Please design the middle section of a micro servo's case, 10.6 mm high between cover and top case; 200,000 a year. Origin: centre of its lower face, 23.2 × 12 mm.

- Motor, from below: can 10 mm round, 8 mm over flats facing ±x; axis x = 5.95; front at z = 9.1, with a 4 mm boss.
- Potentiometer, from below: 9 × 3.5 mm, axis x = −5.6, front at 9.1; 1.2 mm peg at x = −8.8. Its 1.2 mm shaft passes upwards and takes 46 N sideways at z = 15.
- Idler pin, 1 mm, x = 0.4, foot at 7.9, 11 N sideways.
- First gear, 9.4 mm, on the pin, underside 10.1. Second gear on the shaft, underside 11.2. Both need thrust faces.
- Board, 11.3 × 9.7 × 0.8 mm, its two corners at −x cut off by 2.9 mm at 45°, centre x = −4.85, underside 0.8, resting on the cover.
- Top case opening: 21.0 × 9.8 mm, less its corners, where bosses of 1.5 mm radius stand round the screws.
- Four 1.2 mm screws pass at (±10.15, ±4.5).

Indoor and outdoor air, 0 to 40 °C.

Everything enters from above or below, so one deck with pockets on both sides does the job. It is moulded in PA6 and cored from both ends, with 0.5° draft and no slides.

The deck's underside at z = 9.1 stops both motor and potentiometer. The motor's flats keep it from turning, and a 4.02 mm bore centres its boss. A hole for the peg keeps the potentiometer from turning.

The idler pin stands in the web between the two pockets, with about 1 mm of nylon on each side. Its 0.97 mm bore is 2.15 mm deep with a 0.2 mm lead-in, and grips the pin over about 1.9 mm. The first gear runs in a well with a raised pad 0.05 mm below it. A second pad, bored 1.23 mm for the sensor shaft, lies 0.05 mm below the second gear.

Four ribs end 0.05 mm above the board and keep it on its rests. The deck stands 0.4 mm above the upper face and locates the top case, with 0.05 mm a side. The screw holes taper from both ends to 1.3 mm in the middle.

The model, in FreeCAD:

```python
"""Middle case."""

import math
import FreeCAD as App
import Part
from FreeCAD import Vector

CASE_L = 23.2
CASE_W = 12
LOW_SEAM, HIGH_SEAM = 5.2, 15.8
CORNER_R = 1
DRAFT = 0.5
WALL = 1
FIT = 0.05  # a side at the deck's rim and the peg, but across the full width at the motor and the potentiometer
LEAD_IN = 0.2
ROOT_R, FLOOR_R = 0.25, 0.15  # inside corners of the mouldings
SCREW_X, SCREW_Y = 10.15, 4.5
SCREW_HOLE = 1.3
BOSS_R = 1.5


class Stage:
    def __init__(self, module, pinion, wheel, shift, pinion_d, wheel_d, face):
        self.module, self.pinion, self.wheel, self.shift = module, pinion, wheel, shift
        self.pinion_d, self.wheel_d, self.face = pinion_d, wheel_d, face


STAGES = [
    Stage(0.3, 7, 30, 0.4, 2.85, 9.4, 0.8),
    Stage(0.25, 10, 38, 0.5, 3.2, 9.9, 1.1),
    Stage(0.25, 11, 37, 0.35, 3.42, 9.6, 2),  # eleven teeth leave a rim round the sensor shaft
    Stage(0.4, 7, 23, 0.3, 3.76, 9.76, 4.4),
]
BORE_PLAY, END_PLAY, WHEEL_GAP = 0.03, 0.05, 0.3  # bores, seats and journal are precision moulded, to 0.01
PIN_D = 1
PIN_SEAT = 2.15
PIN_GRIP = 0.03
PIN_BOSS_D = 2.6
DECK_UNDER, DECK_TOP, WELL_FLOOR, WELL_GAP = 14.3, 16.2, 15.1, 0.2
PARTITION_X, WELL_MOUTH = 0.9, 5.6
CORE_D, CORE_X, CORE_Y = 2.1, -0.25, 3.8
OUTPUT_X = -5.6
MOTOR_D = 10
MOTOR_FLATS = 8
MOTOR_BOSS_D = 4
MOTOR_BOSS_PLAY = 0.02
POT_D = 9
POT_H = 3.5
POT_PEG_D = 1.2
POT_PEG_X = -3.2
POT_SHAFT_D = 1.2
BOARD_T = 0.8
LIP_H = 0.8
RIB_T = 0.9
LEDGE_XS, LEDGE_Y = (-7.4, -2.4), 4.5


def lean(height):
    """How far a drafted wall moves in over that height."""
    return height * math.tan(math.radians(DRAFT))


def centres(stage):
    return stage.module * (stage.pinion + stage.wheel) / 2


IDLER_X = OUTPUT_X + centres(STAGES[3])
MOTOR_X = IDLER_X + centres(STAGES[0])
MIDDLE_H = HIGH_SEAM - LOW_SEAM
TOP_L, TOP_W = CASE_L - 2 * lean(MIDDLE_H), CASE_W - 2 * lean(MIDDLE_H)
FIRST_Z = WELL_FLOOR + WELL_GAP
SECOND_Z = FIRST_Z + STAGES[0].face + WHEEL_GAP
POT_Z = DECK_UNDER - POT_H
SCREWS = [(x, y) for x in (-SCREW_X, SCREW_X) for y in (-SCREW_Y, SCREW_Y)]


def outline(corners, z):
    """A closed wire through square corners, each given as x, y and its radius."""
    points = [Vector(x, y, z) for x, y, _ in corners]
    count = len(points)
    arcs = []
    for i, (_, _, radius) in enumerate(corners):
        p = points[i]
        back = (points[i - 1] - p).normalize() * radius
        ahead = (points[(i + 1) % count] - p).normalize() * radius
        arcs.append((p + back, p + (back + ahead) * (1 - math.sqrt(0.5)), p + ahead))
    edges = []
    for i, arc in enumerate(arcs):
        edges.append(Part.LineSegment(arcs[i - 1][2], arc[0]).toShape())
        edges.append(Part.Arc(*arc).toShape())
    return Part.Wire(edges)


def rounded_rectangle(length, width, radius, z):
    x, y = length / 2, width / 2
    return outline([(x, y, radius), (-x, y, radius), (-x, -y, radius), (x, -y, radius)], z)


def room(length, width, z, gap=0, end=None, corner_r=ROOT_R):
    """The inside of a case of that length and width, between its four screw bosses; end cuts it short along x."""
    x, y = length / 2 - WALL - gap, width / 2 - WALL - gap
    boss_x, boss_y, boss_r = SCREW_X - BOSS_R - gap, SCREW_Y - BOSS_R - gap, BOSS_R + gap
    left = [
        (-boss_x, y, corner_r),
        (-boss_x, boss_y, boss_r),
        (-x, boss_y, corner_r),
        (-x, -boss_y, corner_r),
        (-boss_x, -boss_y, boss_r),
        (-boss_x, -y, corner_r),
    ]
    if end is None:
        right = [(-px, -py, r) for px, py, r in left]
    else:
        right = [(end, -y, corner_r), (end, y, corner_r)]
    return outline(left + right, z)


def edges_at(shape, z):
    """The edges that lie at that height."""
    return [e for e in shape.Edges if abs(e.CenterOfMass.z - z) < 0.001]


under, top, pot = DECK_UNDER - LOW_SEAM, DECK_TOP - LOW_SEAM, POT_Z - LOW_SEAM
well, first_pad, second_pad = WELL_FLOOR - LOW_SEAM, FIRST_Z - END_PLAY - LOW_SEAM, SECOND_Z - END_PLAY - LOW_SEAM

case = Part.makeLoft([
    rounded_rectangle(CASE_L, CASE_W, CORNER_R, 0),
    rounded_rectangle(TOP_L, TOP_W, CORNER_R - lean(MIDDLE_H), MIDDLE_H),
], True, True)

# The deck stands above the seam and locates the top case
deck = Part.Face(room(TOP_L, TOP_W, MIDDLE_H, FIT)).extrude(Vector(0, 0, top - MIDDLE_H))
deck = deck.makeChamfer(LEAD_IN, edges_at(deck, top))
# open beside the first gear, where it would end in feather edges
deck = deck.cut(Part.makeBox(WELL_MOUTH, CASE_W, top - MIDDLE_H, Vector(IDLER_X - WELL_MOUTH / 2, -CASE_W / 2, MIDDLE_H)))
case = case.fuse(deck).removeSplitter()

# Lower bearing of the output: its bore carries the sensor shaft, and its pad a push that comes down through the gears
bore_r = (POT_SHAFT_D + BORE_PLAY) / 2
case = case.fuse(Part.makeCylinder(POT_SHAFT_D / 2 + WALL, second_pad, Vector(OUTPUT_X, 0, 0))).removeSplitter()
case = case.cut(Part.makeCylinder(bore_r, second_pad, Vector(OUTPUT_X, 0, 0)))

# Well of the first gear, with its thrust pad and the idler pin's seat
pin_r = (PIN_D - PIN_GRIP) / 2
case = case.cut(Part.makeCylinder(STAGES[0].wheel_d / 2 + WELL_GAP, top, Vector(IDLER_X, 0, well)))
case = case.fuse(Part.makeCylinder(PIN_BOSS_D / 2, first_pad - well, Vector(IDLER_X, 0, well))).removeSplitter()
case = case.cut(Part.makeCylinder(pin_r, PIN_SEAT, Vector(IDLER_X, 0, first_pad - PIN_SEAT)))
case = case.cut(Part.makeCone(pin_r, pin_r + LEAD_IN, LEAD_IN, Vector(IDLER_X, 0, first_pad - LEAD_IN)))

# Motor pocket
slack = FIT / 2 + lean(under)
low, high = MOTOR_FLATS / 2 + slack, MOTOR_FLATS / 2 + FIT / 2
flats = Part.Face(Part.makePolygon([
    Vector(MOTOR_X - low, -MOTOR_D, 0),
    Vector(MOTOR_X + low, -MOTOR_D, 0),
    Vector(MOTOR_X + high, -MOTOR_D, under),
    Vector(MOTOR_X - high, -MOTOR_D, under),
    Vector(MOTOR_X - low, -MOTOR_D, 0),
])).extrude(Vector(0, 2 * MOTOR_D, 0))
motor = Part.makeCone(MOTOR_D / 2 + slack, MOTOR_D / 2 + FIT / 2, under, Vector(MOTOR_X, 0, 0)).common(flats)
motor = motor.makeFillet(ROOT_R, edges_at(motor, under))
case = case.cut(motor)
motor_boss_r = (MOTOR_BOSS_D + MOTOR_BOSS_PLAY) / 2
case = case.cut(Part.makeCylinder(motor_boss_r, top, Vector(MOTOR_X, 0, 0)))
case = case.cut(Part.makeCone(motor_boss_r + LEAD_IN, motor_boss_r, LEAD_IN, Vector(MOTOR_X, 0, under)))

# Board room, with four ribs that keep the board on the cover's lips
board_room = Part.makeLoft([
    room(CASE_L, CASE_W, 0, end=PARTITION_X),
    room(CASE_L, CASE_W, pot, lean(pot), PARTITION_X - lean(pot), ROOT_R - lean(pot)),
], True, True)
board_room = board_room.makeFillet(FLOOR_R, edges_at(board_room, pot))
case = case.cut(board_room)
rib_z = LIP_H + BOARD_T + END_PLAY
foot_x, foot_y = RIB_T / 2 + lean(rib_z), WALL / 2 + lean(rib_z)
root_x, root_y = RIB_T / 2 + lean(pot), WALL / 2 + lean(pot)
rib = Part.makeWedge(-foot_x, rib_z, -foot_y, -root_y, -root_x, foot_x, pot, foot_y, root_y, root_x)
rib.rotate(Vector(0, 0, 0), Vector(1, 0, 0), 90)
ribs = [rib.translated(Vector(x, side * (LEDGE_Y + WALL / 2), 0)) for x in LEDGE_XS for side in (-1, 1)]
case = case.multiFuse(ribs).removeSplitter()

# Potentiometer pocket, and two cores that keep the walls even beside it
pot_r = (POT_D + FIT) / 2
case = case.cut(Part.makeCone(pot_r + lean(POT_H), pot_r, POT_H, Vector(OUTPUT_X, 0, pot)))
case = case.cut(Part.makeCylinder(POT_PEG_D / 2 + FIT, top, Vector(OUTPUT_X + POT_PEG_X, 0, pot)))
case = case.cut(Part.makeCone(bore_r + LEAD_IN, bore_r, LEAD_IN, Vector(OUTPUT_X, 0, under)))
for y in (CORE_Y, -CORE_Y):
    case = case.cut(Part.makeCone(CORE_D / 2, CORE_D / 2 - lean(POT_H), POT_H, Vector(CORE_X, y, pot)))

# Screw holes, tapered from both ends
waist, mouth = SCREW_HOLE / 2, SCREW_HOLE / 2 + lean(MIDDLE_H / 2)
for x, y in SCREWS:
    case = case.cut(Part.makeCone(mouth, waist, MIDDLE_H / 2, Vector(x, y, 0)))
    case = case.cut(Part.makeCone(waist, mouth, MIDDLE_H / 2, Vector(x, y, MIDDLE_H / 2)))

result = case.removeSplitter()
Part.show(result)
```
